- A crew ties off hand lines to an overhead bridge. This arm holds the tie-off point clear of the bridge's end carriage.
- It is welded square to the carriage's upright end plate, 12 mm thick. That face is the datum.
- At the tie-off an M8 stud passes through, 308 mm out from the face, level and parallel to the bridge's span.
- A 4 mm stay wire runs from the arm's top, 248 mm out, to the plate 190 mm above the arm's centre line.
- Load: 500 N at the stud in any direction. Don't count on the stay.
- Blasting grit all round.
- 12 a year.

A 500 N pull at 308 mm bends the root with 154 Nm, from any side, so a section that is equally strong both ways suits it.

I take 30 mm square S355 bar. Its section modulus is 30³ / 6 = 4,500 mm³, so the root sees 34 MPa without help from the stay, or 48 MPa when the pull is cornerwise. A thin tube would be lighter, but its open end would collect grit and the stud's nut could crush its walls. Solid bar needs neither a plug nor a sleeve.

The piece is sawn to 330 mm and cross-drilled 9 mm for the M8 stud. From the hole's edge to the bar's end there are 17.5 mm of steel, so a pull along the arm won't tear it out. The sawn end is welded all round to the carriage, and the arm is painted with it.

With the stud's hole alone, the arm would have nothing to fasten the stay to. So its top is tapped M6, 15 mm deep and 248 mm out, for an eye bolt. The stud is only 60 mm further out, so its 500 N bend the bar there with 30 Nm, against 154 Nm at the root, and the hole doesn't weaken the arm. It is plugged while the arm is painted.

The plate needs an eye for the stay's other end. I ask the carriage's designer for a U of 6 mm round steel, 12 mm wide inside, welded on 190 mm above the arm's centre line with its two legs side by side.

CAD program (build123d, mm):

```python
"""Outrigger. Z runs out from the carriage's plate, whose face is z = 0; X runs along the bridge's span, and Y down."""

import math
from types import SimpleNamespace as Size
from build123d import *

CLEAR = {4: 4.5, 5: 5.5, 6: 6.6, 8: 9, 10: 11, 12: 13.5, 20: 22}  # ISO 273 medium
LIFT = Size(up=1400, down=350)
OUTRIGGER = Size(bar=30, length=330, y=45, z=300, eye=308, stay=248)
OUTER = Size(side=250, r=18, z0=5690, z1=8050, cap=20, screw_y=100)
MIDDLE = Size(side=210, r=15, z0=4200, z1=6460, cap=20, screw_y=82)
INNER = Size(side=170, r=15, z0=2720, z1=4940, cap=20, window=90)
COLLAR = Size(lip=15, flange=12, guide=25, screw=6, sunk=7, r=20, play=1.5, pocket=19, wiper=1.5, wipe=0.3, squeeze=0.2, free=10, retainer=3, slit=2)
ROPE = Size(d=6, x=110, anchor=114.5, y=-80, skew=-10, stud=8, stud_l=100, thread=60, spare=9)
SHEAVE = Size(d=120, rim=132, width=18, height=75, bore=12, hub=24)
SHEAVE.keeper = SHEAVE.height + SHEAVE.rim / 2 + 4.5
SHEAVE.at = Pos(ROPE.x, ROPE.y, 0) * Rot(0, 0, ROPE.skew) * Pos(-SHEAVE.d / 2, 0, 0)
ROPE.inner = tuple((SHEAVE.at * Pos(-SHEAVE.d / 2, 0, 0)).position)[:2]
SLACK = Size(sleeve=12, sleeve_l=18, spring=16, wire=1.6, washer=1.6, flag=3, x=152, pin_y=-100, lobe=12, gap=1)
NUT_H = 6.8  # M8
VANE = Size(t=10, width=20, height=75)
OUTER.switch_y = -80
OUTER.switches = [MIDDLE.z1 + MIDDLE.cap + VANE.height + z for z in (30 - LIFT.down, LIFT.up - 30)]


def outline(points, plane=Plane.XY):
    """A sketch through corners (x, y) or (x, y, radius)."""
    ends = []
    for before, corner, after in zip([points[-1], *points], points, [*points[1:], points[0]]):
        here = Vector(corner[:2])
        if len(corner) == 2:
            ends.append((here, None, here))
            continue
        u, v = (Vector(before[:2]) - here).normalized(), (Vector(after[:2]) - here).normalized()
        half, r = math.radians(u.get_angle(v)) / 2, corner[2]
        ends.append((here + u * r / math.tan(half), here + (u + v).normalized() * (r / math.sin(half) - r), here + v * r / math.tan(half)))
    with BuildSketch(plane) as sketch:
        with BuildLine():
            for (start, crown, end), (following, _, _) in zip(ends, ends[1:] + ends[:1]):
                if crown is not None:
                    ThreePointArc(start, crown, end)
                if (following - end).length > 1e-5:
                    Line(end, following)
        make_face()
    return sketch.sketch


def slab(points, t, z=0, mode=Mode.ADD):
    """Extrudes an outline upward from z."""
    extrude(outline(points, Plane.XY.offset(z)), t, dir=(0, 0, 1), mode=mode)


def oblong(x0, x1, y0, y1, r=0):
    return [(x, y, r) if r else (x, y) for x, y in ((x0, y0), (x1, y0), (x1, y1), (x0, y1))]


def centred(width, height, r=0, at=(0, 0)):
    return oblong(at[0] - width / 2, at[0] + width / 2, at[1] - height / 2, at[1] + height / 2, r)


def disc(d, z0, z1, spots=((0, 0),), plane=Plane.XY, mode=Mode.ADD):
    """Cylinders along a plane's normal."""
    with Locations(*[plane.location * Pos(x, y, (z0 + z1) / 2) for x, y in spots]):
        Cylinder(d / 2, abs(z1 - z0), mode=mode)


def holes(d, z0, z1, spots=((0, 0),), plane=Plane.XY):
    disc(d, z0, z1, spots, plane, Mode.SUBTRACT)


ALONG_Y = Plane((0, 0, 0), x_dir=(1, 0, 0), z_dir=(0, -1, 0))  # spots are (x, z); depth runs toward -Y
ALONG_X = Plane.YZ  # spots are (y, z); depth runs toward +X
MIDDLE.top, INNER.top = MIDDLE.z1 + MIDDLE.cap, INNER.z1 + INNER.cap
OUTER.guide_z, MIDDLE.guide_z = (size.z0 - COLLAR.flange - COLLAR.guide for size in (OUTER, MIDDLE))
ROPE.z = OUTER.guide_z - SLACK.sleeve_l - SLACK.washer - 2 * NUT_H - SLACK.flag - ROPE.spare

with BuildPart() as part:
    slab(centred(OUTRIGGER.bar, OUTRIGGER.bar), OUTRIGGER.length)
    holes(CLEAR[ROPE.stud], -OUTRIGGER.bar / 2, OUTRIGGER.bar / 2, [(0, OUTRIGGER.eye)], ALONG_X)
    holes(6, 0, OUTRIGGER.bar / 2, [(0, OUTRIGGER.stay)], ALONG_Y)  # M6 in the top for the stay's eye bolt, drawn at the thread's full diameter

result = part.part
```
